This part carries the running gear on a tracked robot's right side; 60 a year, in mud. Positions are x/z in mm, x forward from the robot's middle, z above ground.

It hangs on five 45 mm posts with 17.8 mm spigots, 8 long: -410/317, -121/318, 130/318, 370/366, 484/366. A 24.92 mm sleeve faces each.

Equal sleeves with M12 screws stand at -318/245, -132/245, 38/245, 208/245, 378/245, 540/236, -352/288, 343/278, 458/284, 495/287, 415/326, 500/326. The last two are spigots of 40 mm collars, whose screws pull 40 kN.

Damper pins, foot 24.92 mm with M10 screws: -445.4/291.2, -246.3/297.2, -76.3/297.2, 93.7/297.2, 263.7/297.2, 404.6/287.5 (4.2 kN).

M10 screws enter blocks at -200/325, -160/325, 235/325, 275/325, 313/326.

Stay clear of 92 mm rollers at -180/388, 255/388 and 575/162, a 166 mm wheel at 615/311, and road wheels rising to z 200.

So many pins must stand square and in pitch that I want one flat plate, not a weldment. It is laser-cut from 12 mm S355, then counterbored, drilled and tapped.

Every sleeve and pin stands in a 25 mm counterbore, 2 mm deep, on the outer face. The seat takes the side load, so the screws only clamp. That leaves 10 mm for thread. At the two hard-pulled screws, 40 kN on about π × 12 × 10 × 0.75 = 283 mm² is 141 MPa in shear, which S355 bears. The five post holes are 18 mm, and the block screws pass through 11 mm holes.

The outline follows the room. The top edge runs at z 338, 4 mm under the rollers, and steps up to 387 ahead of the front one to reach the two high posts. Along the bottom, lobes of 28 mm radius surround the pivots and end at z 217, above the rising wheels. The front lobe is only 22 mm, because the large wheel passes 23 mm from that pivot.

CAD program (FreeCAD, mm):

```python
"""Right inner plate. Its x and y are the brief's x and z; its own z runs outward through the thickness, from the face that meets the posts."""

import math
import FreeCAD as App
import Part
from FreeCAD import Vector

CLEAR = {3: 3.4, 4: 4.5, 5: 5.5, 6: 6.6, 8: 9, 10: 11, 12: 13}  # clearance holes
BELT = 20
LUG = 15
WHEEL_D = 130
WHEEL_Z = BELT + LUG + WHEEL_D / 2
WHEEL_XS = (-456, -270, -100, 70, 240)
CARRIERS = ((-180, 388), (255, 388))
ARM_BACK = 138
ARM_DROP = 145
PIVOT_Z = WHEEL_Z + ARM_DROP
FRONT_PIVOT = (540, 236)
ARM_PIN, FRONT_ARM_PIN = (-72, -58), (-66, -44)  # the damper's lower pin, from the pivot
DAMPER_LEANS = (28, 21, 21, 21, 21, 36)
DAMPER_LENGTH = 118
INNER_T = 12
PLATE_REAR, PLATE_TOP, PLATE_STEP, PLATE_CREST, PLATE_NOSE, PLATE_LOBE, PLATE_FRONT_LOBE = -474, 338, 300, 387, 522, 28, 22
SLEEVE_D = 25
SLEEVE_SEAT = 2  # sleeves and damper pins stand in counterbores of the inner plate
OUTRIGGERS = ((-410, 317), (-121, 318), (130, 318), (370, 366), (484, 366))
SPIGOT_D = 18
SPACERS = ((-352, 288), (343, 278), (458, 284), (495, 287))
FOOT_Z = 325
FOOT_BOLTS = 40
SLIDE_Z = 326
SLIDE_GUIDES = (415, 500)
ABUTMENT_X = 313


def along(point, length, angle):
    return (point[0] + length * math.cos(math.radians(angle)), point[1] + length * math.sin(math.radians(angle)))


def outline(*corners):
    """A polygon; a third number rounds that corner."""
    points = [Vector(c[0], c[1], 0) for c in corners]
    arcs, ends = [], []
    for i, corner in enumerate(corners):
        p = points[i]
        if len(corner) > 2:
            r = corner[2]
            u = (points[i - 1] - p).normalize()
            v = (points[(i + 1) % len(points)] - p).normalize()
            half = u.getAngle(v) / 2
            reach = r / math.tan(half)
            start, end = p + u * reach, p + v * reach
            middle = p + (u + v).normalize() * (r / math.sin(half) - r)
            arcs.append(Part.Arc(start, middle, end).toShape())
            ends.append((start, end))
        else:
            arcs.append(None)
            ends.append((p, p))
    edges = []
    for i, arc in enumerate(arcs):
        if arc:
            edges.append(arc)
        edges.append(Part.LineSegment(ends[i][1], ends[(i + 1) % len(ends)][0]).toShape())
    return Part.Face(Part.Wire(edges))


def pierce(shape, diameter, points):
    """Through holes square to the plate."""
    return shape.cut([Part.makeCylinder(diameter / 2, INNER_T + 2, Vector(x, y, -1)) for x, y in points])


def drill(shape, diameter, depth, points):
    """Holes of a given depth from the outer face of the plate."""
    return shape.cut([Part.makeCylinder(diameter / 2, depth, Vector(x, y, INNER_T - depth)) for x, y in points])


def moved(points, by):
    return [(x + by[0], y + by[1]) for x, y in points]


PIVOTS = [(x + ARM_BACK, PIVOT_Z) for x in WHEEL_XS] + [FRONT_PIVOT]
LOWER_PINS = moved(PIVOTS[:-1], ARM_PIN) + moved([FRONT_PIVOT], FRONT_ARM_PIN)
UPPER_PINS = [along(pin, DAMPER_LENGTH, 90 + lean) for pin, lean in zip(LOWER_PINS, DAMPER_LEANS)]
CARRIER_BOLTS = [(x + s * FOOT_BOLTS / 2, FOOT_Z) for x, _ in CARRIERS for s in (-1, 1)]
GUIDE_PINS = [(x, SLIDE_Z) for x in SLIDE_GUIDES]
SLEEVE_BOLTS, BLOCK_BOLTS = PIVOTS + list(SPACERS), CARRIER_BOLTS + [(ABUTMENT_X, SLIDE_Z)]


def front_lobe():
    """A round end on the front pivot, with a straight tail that runs up into the plate."""
    r = PLATE_FRONT_LOBE
    low, high = Vector(0, -r, 0), Vector(0, r, 0)
    tip = Part.Arc(low, Vector(r, 0, 0), high).toShape()
    tail = Part.makePolygon([high, Vector(-3 * r, r, 0), Vector(-3 * r, -r, 0), low])
    lobe = Part.Face(Part.Wire([tip] + tail.Edges)).extrude(Vector(0, 0, INNER_T))
    lobe.rotate(Vector(0, 0, 0), Vector(0, 0, 1), -35)
    lobe.translate(Vector(*FRONT_PIVOT, 0))
    return lobe


def side_plate():
    low, knee = PIVOT_Z, PLATE_STEP + PLATE_CREST - PLATE_TOP
    body = outline((PLATE_REAR + 18, low, 25), (PLATE_NOSE, low), (PLATE_NOSE, PLATE_CREST, 15), (knee, PLATE_CREST, 20), (PLATE_STEP, PLATE_TOP, 20),
                   (PLATE_REAR + 18, PLATE_TOP, 25), (PLATE_REAR, (low + PLATE_TOP) / 2, 40)).extrude(Vector(0, 0, INNER_T))
    lobes = [Part.makeCylinder(PLATE_LOBE, INNER_T, Vector(x, y, 0)) for x, y in PIVOTS[:-1]]
    return body.fuse(lobes + [front_lobe()]).removeSplitter()


SLEEVE_SEATS = SLEEVE_BOLTS + GUIDE_PINS + UPPER_PINS + list(OUTRIGGERS)

plate = side_plate()
plate = pierce(plate, 12, SLEEVE_BOLTS + GUIDE_PINS)
plate = pierce(plate, 10, UPPER_PINS)
plate = pierce(plate, SPIGOT_D, OUTRIGGERS)
plate = pierce(plate, CLEAR[10], BLOCK_BOLTS)
plate = drill(plate, SLEEVE_D, SLEEVE_SEAT, SLEEVE_SEATS)

result = plate
Part.show(result)
```
